A vibraphone's bars hang on a cord that lies in forked steel posts. This part keeps bar, cord and steel from rattling on each other.

Heights are from the top of the post's 10 mm flange.
- Post: 7.5 mm across, 24 mm high, with a fork 3 mm wide whose floor is at 18.5 mm.
- Cord: 3 mm thick; its underside must lie at 19 mm, clear of the fork's floor.
- Bars: one each side, faces 5 mm from the post's axis, underside at 15.5 mm. They must not be gripped.
- Load: a share of a bar under 0.3 kg, and mallet blows.
- It must stay on the post when the cord is lifted out.
- Indoor use; 35,200 a year.

The part has to be soft, thin and very cheap, so it is a plain length of extruded EPDM tube, sawn off with no mould.

The tube is 9 mm outside with a 1 mm wall, so its 7 mm bore stretches over the 7.5 mm post and grips without glue. Stretched, it measures about 9.4 mm, which leaves about 0.3 mm to the bar on each side. A bar that swings touches rubber before steel.

It is cut 19.5 mm long. Stretched about 6% round the post, the tube draws in about 3% in length, which brings it to about 19 mm. A tube cut at 19 mm would draw in to 18.5 mm; its rim would be level with the fork's floor, and the cord could touch steel. Standing on the flange, the rim carries the cord about 0.5 mm above the fork's floor, so the cord rests on rubber and the fork only guides it sideways. The ends are plain and alike, so it goes on either way up.

The part in FreeCAD (millimetres):

```python
"""Post sleeve."""

import FreeCAD as App
import Part
from FreeCAD import Vector

BAR_T = 10
BAR_TOP = 810
CORD_D = 3
CORD_Z = BAR_TOP - BAR_T / 2
POST_SEAT_T = 1.5
SLEEVE_D, SLEEVE_WALL = 9, 1  # stretched over the post
RAIL_TOP = 783
SLEEVE_H = CORD_Z - CORD_D / 2 - RAIL_TOP - POST_SEAT_T + 0.5  # from the flange to the cord's underside, and 0.5 that it draws in when stretched

d = SLEEVE_D
wall = SLEEVE_WALL
length = SLEEVE_H

result = Part.makeCylinder(d / 2, length).cut(Part.makeCylinder(d / 2 - wall, length))
Part.show(result)
```
